Rubber welding hose is pushed onto a barbed brass tail, and something has to hold it there for good.

- Hose: 14 mm outside, 6.3 mm bore, reinforced rubber.
- Tail: 7 mm shank with three barbs, 7.8 mm across, at 6, 10 and 14 mm from the hose's end. The tail goes 18 mm into the hose.
- A loose nut sits 1 mm beyond the hose's end and must stay free to turn.
- Gas at 20 bar pushes the hose off with about 77 N. A hard tug at the torch can add 200 N on each line.
- The part lies outside the hose and touches no gas.
- Each reel has four such joints: 16,000 a year.

A crimped sleeve grips all round and cannot be undone by accident. It is sawn from soft brass tube, C260, which takes the crimp without cracking. Its 70% copper is acceptable because it touches no acetylene.

The tube is 16 mm outside with a 0.75 mm wall, so its 14.5 mm bore slides over the hose. It is 19 mm long and starts level with the hose's end, clear of the nut.

The crimp covers the middle 12 mm, from 3.5 to 15.5 mm, and so takes in all three barbs. It draws the outside down to 14.9 mm and the bore to about 13.3 mm. Over the shank the rubber's section shrinks from 123 to 100 mm², a squeeze of 19%; over the barbs it is more. Both ends stay uncrimped, so the edges do not cut the hose.

Whether the joint holds the full 277 N is for a pull test.

The part in CadQuery (millimetres):

```python
"""Ferrule. Crimped over all three barbs; the wall thickens where it is drawn in."""

from math import sqrt
import cadquery as cq

FERRULE_L = 19
FERRULE_D = 16
FERRULE_T = 0.75
CRIMP = 0.55
CRIMP_L = 12

a, b = (FERRULE_L - CRIMP_L) / 2, (FERRULE_L + CRIMP_L) / 2
outside = [(FERRULE_D / 2 - sunk, z) for sunk, z in ((0, 0), (0, a - 1), (CRIMP, a), (CRIMP, b), (0, b + 1), (0, FERRULE_L))]
inside = [(sqrt(r**2 - FERRULE_T * (FERRULE_D - FERRULE_T)), z) for r, z in reversed(outside)]

result = (
    cq.Workplane("XZ")
    .polyline(outside + inside)
    .close()
    .revolve(360, (0, 0, 0), (0, 1, 0))
)
```
